- Stops a small tank of glass cleaner, which may lie at any angle, and stays attached while the user fills it.
- Datum: centre of the filler's seat, z = 0 on its face, x along it.
- Seat: 34.5 x 17 mm with round ends, inside a rim 0.8 high. The floor is 1.6 thick.
- Filling hole: 9 mm at x = 3.5. Tether hole: 3 mm at x = -9.5. At least 5 mm is free below both.
- Opened by wet fingers, many hundred times; only the weight of 45 ml of liquid presses on it.
- Sun, 5 to 40 °C, household cleaner.
- Two go into each robot: 100,000 a year.

One soft piece can be stopper, hinge and tether, so I press it in silicone, which stays flexible in sun and cleaner. The mould parts at the underside of the cap, which keeps flash off the sealing plug.

The plug is 10 mm in a 9 mm hole, so it seals by its own squeeze. Below the 1.6 mm floor a bead of 10.5 mm holds it in, then tapers to 8.4 mm to lead it home. The tether peg works the same way, but with a bigger barb for its size: 3.4 mm in a 3 mm hole, with a barb of 4.4. It stays in when the plug is pulled.

The cap is 32 x 14.6 mm and 2.4 thick, so it stands 1.6 mm above the rim. At the plug's end it narrows to a 9 mm tab for the fingers. The top edges are rounded 0.6 mm, and a shallow dish marks where to press.

A tab that lay flat on the seat would miss its purpose: wet fingers couldn't get under it and would have only 1.6 mm of rounded edge above the rim to pinch. So the tab's underside is raised 1 mm from x = 11 outward, and the mould's parting face steps up with it. That leaves the tab 1.4 mm thick and lets a fingernail in from the side, where about 3 mm of the seat lies free. The step's inner corner is rounded 0.4 mm, because each pull on the tab opens it and silicone tears from a sharp corner.

The part in FreeCAD (millimetres):

```python
"""Filler cap, drawn with the face of the filler's seat at z = 52 (NECK_Z)."""

import math
import FreeCAD as App
import Part
from FreeCAD import Vector

THIN = 1.6
NECK_Z = 52
CAP = (32, 14.6)
CAP_T = 2.4
PLUG_X, PLUG_D, TETHER_X, TETHER_D = 3.5, 9, -9.5, 3


def arc(x, y, r, start, end):
    circle = Part.Circle(Vector(x, y, NECK_Z), Vector(0, 0, 1), r)
    return Part.ArcOfCircle(circle, start, end).toShape()


def line(x0, x1, y):
    return Part.LineSegment(Vector(x0, y, NECK_Z), Vector(x1, y, NECK_Z)).toShape()


def cones(spots, d, z0, z1, lean=0.0):
    """Round solids, d across at z0, that lean in toward z1."""
    r, h = d / 2, abs(z1 - z0)
    axis = Vector(0, 0, z1 - z0)
    if lean:
        r1 = r - h * math.tan(math.radians(lean))
        return [Part.makeCone(r, r1, h, Vector(x, y, z0), axis) for x, y in spots]
    return [Part.makeCylinder(r, h, Vector(x, y, z0), axis) for x, y in spots]


def boss(part, spots, d, tip, root, lean):
    """Feature: bosses that are d across at the tip and widen toward the root."""
    return part.fuse(cones(spots, d, tip, root, -lean)).removeSplitter()


def hole(part, spots, d, mouth, end, lean=0.0):
    """Feature: holes that are d across at the mouth."""
    return part.cut(cones(spots, d, mouth, end, lean))


top, tab, lift = NECK_Z + CAP_T, 4.5, 1

# Outline: a stadium with a narrower tab, the corners between them rounded
body_r, tab_r, corner_r = CAP[1] / 2, 9 / 2, 2
left_x = -CAP[0] / 2 + body_r
right_x = CAP[0] / 2 - tab - body_r
tab_x = CAP[0] / 2 - tab_r
corner_y = tab_r + corner_r
corner_x = right_x + math.sqrt((body_r + corner_r) ** 2 - corner_y ** 2)
a = math.atan2(corner_y, corner_x - right_x)
quarter = math.pi / 2

shape = Part.Wire([
    arc(tab_x, 0, tab_r, -quarter, quarter),
    line(tab_x, corner_x, tab_r),
    arc(corner_x, corner_y, corner_r, math.pi + a, 3 * quarter),
    arc(right_x, 0, body_r, a, quarter),
    line(right_x, left_x, body_r),
    arc(left_x, 0, body_r, quarter, 3 * quarter),
    line(left_x, right_x, -body_r),
    arc(right_x, 0, body_r, -quarter, -a),
    arc(corner_x, -corner_y, corner_r, quarter, math.pi - a),
    line(corner_x, tab_x, -tab_r),
])
cap = Part.Face(shape).extrude(Vector(0, 0, CAP_T))
cap = cap.makeFillet(0.6, [e for e in cap.Edges if e.CenterOfMass.z > top - 0.01])

# From x = 11 outward the tab stands clear of the seat, for a fingernail; its root is rounded against tearing
cap = cap.cut(Part.makeBox(6, 10, 2 * lift, Vector(11, -5, NECK_Z - lift)))
root = Vector(11, 0, NECK_Z + lift)
cap = cap.makeFillet(0.4, [e for e in cap.Edges if (e.CenterOfMass - root).Length < 0.01])

# A plug with a bead, and a barbed peg that keeps the cap on the lid
for x, d, bead in ((PLUG_X, PLUG_D + 1, 0.5), (TETHER_X, TETHER_D + 0.4, 1)):
    cap = boss(cap, [(x, 0)], d, NECK_Z - THIN - 0.2, NECK_Z, 0)
    cap = boss(cap, [(x, 0)], d + bead, NECK_Z - THIN - 0.2, NECK_Z - 4.4, -22)
cap = hole(cap, [(PLUG_X, 0)], 7.6, top, top - 1.4, 30)

result = cap
Part.show(result)
```
